An air service unit of 1.1 kg hangs on the end of a table frame, facing the front, and needs a bracket on the side of a steel tube 80 mm high with 6 mm corners, part of a welded frame. The unit is held at its wall coupling, 10 mm wide, by two M5 screws one above the other at 78 mm, whose middle lies 26 mm above the tube's underside; the regulator's body reaches 77 mm from the coupling's centre toward the tube, and the hand valve's centre lies 48 mm beyond it. A hand may push the valve with 100 N; the cell stands indoors, and 40 are built a year.

A flat plate welded square to the tube is enough. I put the coupling 82 mm out, which leaves 5 mm between the regulator's body and the tube.

The plate is 100 mm long and 92 mm high, so each screw has 7 mm of metal from its centre to the edge. It is 6 mm S235, cut by laser. The M5 threads go right through it, and they are drilled and tapped after welding, so that weld distortion does not move them.

The plate's lower 20 mm hang below the tube, and about 66 mm bear on its flat side. A push of 100 N on the valve, 130 mm out, bends the root with 13 N m. Over 66 by 6 mm that is 33 MPa. The two free corners are rounded to 5 mm.

The part in FreeCAD (millimetres):

```python
"""Regulator plate. The edge at x = 0 is welded to the tube; y points up, from 26 above the tube's underside, and the coupling bears on the face at z = 6."""

import FreeCAD as App
import Part
from FreeCAD import Vector

REGULATOR_PLATE_THICK = 6
COUPLING_X = 82
REGULATOR_BOLTS = [(COUPLING_X, -39), (COUPLING_X, 39)]
BOLT_D = 5
LENGTH = 100
WIDTH = 92
CORNER_R = 5

piece = Part.makeBox(LENGTH, WIDTH, REGULATOR_PLATE_THICK, Vector(0, -WIDTH / 2, 0))
corners = [
    e for e in piece.Edges
    if abs(e.CenterOfMass.x - LENGTH) < 1e-6
    and abs(e.CenterOfMass.z - REGULATOR_PLATE_THICK / 2) < 1e-6
]
piece = piece.makeFillet(CORNER_R, corners)

holes = [
    Part.makeCylinder(BOLT_D / 2, REGULATOR_PLATE_THICK + 2, Vector(x, y, -1))
    for x, y in REGULATOR_BOLTS
]
result = piece.cut(holes)
Part.show(result)
```
